- Holds the front ball bearing of a gear wheel's shaft in a robot's elbow, between a spur gear room and the reducer above it.
- Housing seat: 100 mm in diameter, 6.9 mm deep. Heights count from its floor. A 78 mm hole in the middle of the floor opens into the spur gear room. M4 threads lie in the floor at radius 45.5 mm, at 0°, 180° and 270°.
- Bearing: 17 × 35 × 10 mm, its lower face level with the floor. A spring pushes it upward with 60 N.
- On the same shaft, directly above the bearing, runs a 20 mm gear.
- Above the seat the reducer leaves a round room 100 mm wide; its moving gears begin at 12.5 mm.
- Radial load at peak torque: about 80 N, at up to 3200 rpm.
- Both rooms share one filling of soft grease, which must pass freely.
- Needed: 150 a year.

The loads are small; what counts is that the bearing stands true to the housing. So the rim and the 35 mm bearing seat are turned in one chucking, and the rim is only 0.04 mm under the 100 mm seat. 6061 is strong enough and quick to turn, and in grease it needs no finish.

The plate is 6 mm thick and stays below the top of its seat. That is too thin for a 10 mm bearing, so a 44 mm boss carries the seat on upward. At its top a 1.5 mm lip with a 30 mm hole holds the outer ring against the spring and clears the 20 mm gear. The boss ends at 11.5 mm, 1 mm short of the reducer's gears.

Six 14 mm holes on a 64 mm circle let the grease through. They leave 3 mm of metal beside the boss and about 4 mm to the nearest screw hole.

CAD program (CadQuery, mm):

```python
"""Wheel bearing plate. Holds the front bearing of the elbow's wheel, under the reducer.

z runs up along the shaft, and the floor of the housing's seat lies at z = 37.
"""

import math
import cadquery as cq

PLAY = 0.04  # off a pilot or shaft that slides into its seat
EDGE = 0.3
CLEAR = {4: 4.5, 5: 5.5, 6: 6.6, 8: 9, 10: 11}


def polar(r, angle):
    return r * math.cos(math.radians(angle)), r * math.sin(math.radians(angle))


WHEEL_HUB_Z = 36
WHEEL_SHIM = 1
WHEEL_BOSS = 44
WHEEL_PLATE_D = 100
WHEEL_PLATE_THICK = 6
WHEEL_PLATE_SCREWS = [polar(45.5, a) for a in (0, 180, 270)]
BEARINGS = {"6003": (17, 35, 10, 22.8)}  # bore, outside, width, inner ring

WHEEL_PLATE_Z = WHEEL_HUB_Z + WHEEL_SHIM
WHEEL_TOP, WHEEL_PLATE_TOP = WHEEL_PLATE_Z + BEARINGS["6003"][2], WHEEL_PLATE_Z + WHEEL_PLATE_THICK

# plate and boss
plate = (
    cq.Workplane("XY", origin=(0, 0, WHEEL_PLATE_Z))
    .circle((WHEEL_PLATE_D - PLAY) / 2)
    .extrude(WHEEL_PLATE_THICK)
    .faces("|Z").edges().chamfer(EDGE)
    .faces(">Z").workplane()
    .circle(WHEEL_BOSS / 2)
    .extrude(WHEEL_TOP + 1.5 - WHEEL_PLATE_TOP)
    .faces(">Z").edges().chamfer(EDGE)
)

# bearing seat, open below, with a shoulder above
plate = (
    plate.faces("<Z").workplane()
    .cboreHole(30, BEARINGS["6003"][1], BEARINGS["6003"][2])
    .edges(cq.selectors.RadiusNthSelector(0)).chamfer(EDGE)
    .faces("<Z").edges(cq.selectors.RadiusNthSelector(0)).chamfer(EDGE)
)

# housing screws
plate = plate.faces(">Z").workplane().pushPoints(WHEEL_PLATE_SCREWS).hole(CLEAR[4])

# grease ways
plate = plate.faces(">Z").workplane().polarArray(64 / 2, 30, 360, 6).hole(14)

result = plate
```
